A tilting camera in a quadcopter's nose hangs between two side plates; this is one of them, and the same part must fit left and right. Take the centre of its soft camera insert as datum, x aft and y up (mm). The insert's seat is an oval of 17.6 x 12.4 with its front end raised 15°, and the insert has a notch of 1.1 radius at the middle of each long side. The decks' inner faces lie at y = -13.7 and 11.4, on 25 mm standoffs; their slots, 6.6 x 2.1 for 2 mm sheet (each batch is measured, and the slots are cut 0.1 wider than it), are centred at x = 12.8 below and 19.05 above. The upper deck ends about 5 aft of the datum. M2 screws enter crossbars at (-1.5, 14.3) and (-10.4, -10.6). A wide camera pushes outward with about 32 N. Yearly need: 3,000 pieces.

A flat plate with no handed features can serve both sides, so I rout it from 2 mm phenolic laminate. Such sheet can be more than 0.1 mm over its nominal thickness; it fits because the slots follow the measured batch, 2.1 mm wide for a true 2 mm.

One 6.5 mm tab enters each deck. The shoulders are 25.2 mm apart, 0.2 mm more than the standoffs, so the decks clamp the plate when they are screwed down. Reliefs of 0.8 mm radius beside the tabs let the shoulders seat.

The front part reaches past the upper deck and rises above it to carry the upper crossbar. The two 2.1 mm crossbar holes lie above and below the oval, so the crossbars tie the plates together close to where the camera pushes them apart. Two keys of 1.1 mm radius in the oval's long sides fit the insert's notches. Behind the oval, a triangular window and a hollow rear edge take out laminate between the two tabs.

The part in CadQuery (millimetres):

```python
"""Cheek. Drawn with x aft and y up, about the middle of its oval.

The places listed below are measured from a point 149.3 aft of that middle and 15.7 below it, level with the lower deck's underside; the plate is shifted from there.
"""

import math

import cadquery as cq

PLATE_T = 2
CORNER_R = 1.1  # least inside radius of a window
RELIEF_R = 0.8  # at the corners of tabs and slots
TAB_H, TAB_LEAD = PLATE_T - 0.2, 0.4  # a tab stays under the face of its plate; its lead-in chamfer
NIP = 0.1  # by which each shoulder stands proud of the standoffs (+/-0.1 long), so that the plates always clamp it
M2_HOLE = 2.1
DECK_POST_L = 25
DECK_GAP = DECK_POST_L + NIP
ROOT_H = DECK_POST_L + 2 * NIP
END_R = 0.5
CROSSBARS = [(-150.8, 30), (-159.7, 5.1)]  # set 11.8 clear of the tilt axis, for a 20 mm camera with its face 6 ahead of the screws
CHEEK_BACK, CHEEK_TAB, CHEEK_LOW_TAB_Y = -127, 6.5, -136.5
CHEEK_TOP_TAB_Y = CHEEK_BACK - CHEEK_TAB / 2
CHEEK_LOW, CHEEK_HIGH = (PLATE_T + (DECK_GAP + way * ROOT_H) / 2 for way in (-1, 1))  # its shoulders
CHEEK_FRONT = [(-145, CHEEK_HIGH, 0), (-150.3, 33.7, 3), (-164.2, 24.3, 19), (-164.2, 9.5, 12), (-161.7, 1.9, 2.8), (-154, 3.5, 20), (-146, CHEEK_LOW, 10)]
CHEEK_HOLLOW = (-131.3, 14.5, 28)
CHEEK_WINDOW = [(-136, 16), (-142.5, 5.5), (-136, 5.5)]
OVAL_AT, OVAL, OVAL_TILT = (-149.3, 15.7), (17.6, 12.4), -15
KEY_R = 1.1


def rounded(corners):
    """The plate through corners (x, y, radius), each rounded by its radius."""
    points = [cq.Vector(x, y, 0) for x, y, _ in corners]
    arcs = []
    for i, (_, _, radius) in enumerate(corners):
        corner = points[i]
        before = (points[i - 1] - corner).normalized()
        after = (points[(i + 1) % len(points)] - corner).normalized()
        half = before.getAngle(after) / 2
        reach = radius / math.tan(half)
        middle = corner + (before + after).normalized() * (radius / math.sin(half) - radius)
        arcs.append((radius, corner + before * reach, middle, corner + after * reach))

    last = arcs[-1][3]
    outline = cq.Workplane("XY").moveTo(last.x, last.y)
    for radius, start, middle, end in arcs:
        outline = outline.lineTo(start.x, start.y)
        if radius > 0:
            outline = outline.threePointArc((middle.x, middle.y), (end.x, end.y))
    return outline.close().extrude(PLATE_T)


def tab(length):
    """A tab that stands on y = 0, with its lead-ins."""
    return (
        cq.Workplane("XY")
        .polyline([
            (-length / 2, 0),
            (length / 2, 0),
            (length / 2, TAB_H - TAB_LEAD),
            (length / 2 - TAB_LEAD, TAB_H),
            (-length / 2 + TAB_LEAD, TAB_H),
            (-length / 2, TAB_H - TAB_LEAD),
        ])
        .close()
        .extrude(PLATE_T)
    )


def oval():
    """The soft mount's seat, with a key in each long side."""
    length, width = OVAL
    keys = cq.Workplane("XY").rarray(1, width, 1, 2).circle(KEY_R).extrude(PLATE_T)
    return (
        cq.Workplane("XY")
        .slot2D(length, width)
        .extrude(PLATE_T)
        .cut(keys)
        .edges("|Z")
        .filter(lambda e: abs(e.Center().x) < 1.1 * KEY_R)
        .fillet(CORNER_R)
    )


edge = [*CHEEK_FRONT, (CHEEK_BACK, CHEEK_LOW, END_R), CHEEK_HOLLOW, (CHEEK_BACK, CHEEK_HIGH, 0)]
reliefs = [
    (CHEEK_TOP_TAB_Y - CHEEK_TAB / 2 - RELIEF_R, CHEEK_HIGH),
    (CHEEK_FRONT[0][0] + RELIEF_R, CHEEK_HIGH),
    (CHEEK_LOW_TAB_Y - CHEEK_TAB / 2 - RELIEF_R, CHEEK_LOW),
    (CHEEK_LOW_TAB_Y + CHEEK_TAB / 2 + RELIEF_R, CHEEK_LOW),
]
cheek = (
    rounded(edge)
    .union(tab(CHEEK_TAB).translate((CHEEK_TOP_TAB_Y, CHEEK_HIGH, 0)))
    .union(tab(CHEEK_TAB).rotate((0, 0, 0), (0, 0, 1), 180).translate((CHEEK_LOW_TAB_Y, CHEEK_LOW, 0)))
    .cut(cq.Workplane("XY").pushPoints(reliefs).circle(RELIEF_R).extrude(PLATE_T))
    .cut(rounded([(x, y, CORNER_R) for x, y in CHEEK_WINDOW]))
    .cut(cq.Workplane("XY").pushPoints(CROSSBARS).circle(M2_HOLE / 2).extrude(PLATE_T))
    .translate((-OVAL_AT[0], -OVAL_AT[1], 0))
    .cut(oval().rotate((0, 0, 0), (0, 0, 1), OVAL_TILT))
)

result = cheek
```
